A spraying drone stands on tubular legs. This piece holds the top of one leg under the frame.

1. The frame offers a flat underside, z = 0, from y -7 outward, with two M6 screws coming down at x ±23.5, y 0. They reach 11.5 mm below the face. Round each screw the face has a recess 11 mm across and 6.5 mm deep.
2. The leg is a 30 mm tube with a powder coat, upright on the z axis, ending at z = 0. It has a 6.6 mm cross hole along y at z -23.
3. Landing load: 750 N upward at a foot, up to 125 mm away along x and 90 mm along +y.
4. The leg must come out with hand tools after a bad landing.
5. Wet with spray and fertiliser.
6. 1,600 a year.

The foot's offset matters more than its push: 750 N x 0.125 m = 94 N m tries to tip the socket along x. The two screws lie on that line, and the flange reaches 31.5 mm from the axis. One screw therefore works 55 mm from the far edge and takes about 1.7 kN. Along y, 68 N m works over half the flange's 38 mm and adds 1.8 kN to each screw.

I mill it from 6061-T6 bar. The flange is 12 mm thick and tapped M6 right through, so no nut is needed beside the tube. The body is 38 mm square and 34 mm deep, with flats for the washers of the cross bolt.

The bore is 30.4 mm, to let the coated tube in, and leaves 3.8 mm of wall. It runs right through, so the tube's end pushes on the frame itself and the cross bolt only keeps the leg from dropping out. A chamfer at the mouth guides the tube.

The part in FreeCAD (millimetres):

```python
"""Leg socket."""

import FreeCAD as App
import Part
from FreeCAD import Vector

CLEAR = {2.5: 2.9, 3: 3.4, 4: 4.5, 5: 5.5, 6: 6.6, 8: 8.4}  # clearance holes
LEAD_IN = 0.6
LEG_FIT = 30.4  # a socket's bore has room for the tube's powder coat
LEG_BOLT = 23.5
LEG_SOCKET_W = 38
LEG_SOCKET_H = 34
LEG_FLANGE = 12
LEG_CROSS = 23

Y = Vector(0, 1, 0)
Z = Vector(0, 0, 1)
ORIGIN = Vector(0, 0, 0)


def belt(centres, r):
    """The outline that a belt takes anticlockwise round circles of one radius."""
    points = [Vector(x, y, 0) for x, y in centres]
    runs = []
    for p, q in zip(points, points[1:] + points[:1]):
        way = (q - p).normalize()
        out = Vector(way.y, -way.x, 0)
        runs.append((p + out * r, q + out * r, q, out))
    edges = []
    for (a, b, centre, out), (c, _, _, next_out) in zip(runs, runs[1:] + runs[:1]):
        middle = centre + (out + next_out).normalize() * r
        edges.append(Part.LineSegment(a, b).toShape())
        edges.append(Part.Arc(b, middle, c).toShape())
    return Part.Face(Part.Wire(edges))


half = LEG_SOCKET_W / 2
c = half - 8
flange = belt([(LEG_BOLT, 0), (c, c), (-c, c), (-LEG_BOLT, 0), (-c, -c), (c, -c)], 8).extrude(Z * -LEG_FLANGE)
body = belt([(-c, -c), (c, -c), (c, c), (-c, c)], 8).extrude(Z * -LEG_SOCKET_H)
socket = flange.fuse(body).removeSplitter()

socket = socket.cut(Part.makeCylinder(LEG_FIT / 2, LEG_SOCKET_H, ORIGIN, -Z))
# A chamfer in the mouth of the bore
socket = socket.cut(Part.makeCone(LEG_FIT / 2 + LEAD_IN, LEG_FIT / 2, LEAD_IN, Vector(0, 0, -LEG_SOCKET_H), Z))
for x in (LEG_BOLT, -LEG_BOLT):
    socket = socket.cut(Part.makeCylinder(6 / 2, LEG_FLANGE, Vector(x, 0, 0), -Z))
socket = socket.cut(Part.makeCylinder(CLEAR[6] / 2, LEG_SOCKET_W, Vector(0, half, -LEG_CROSS), -Y))

result = socket.removeSplitter()
Part.show(result)
```
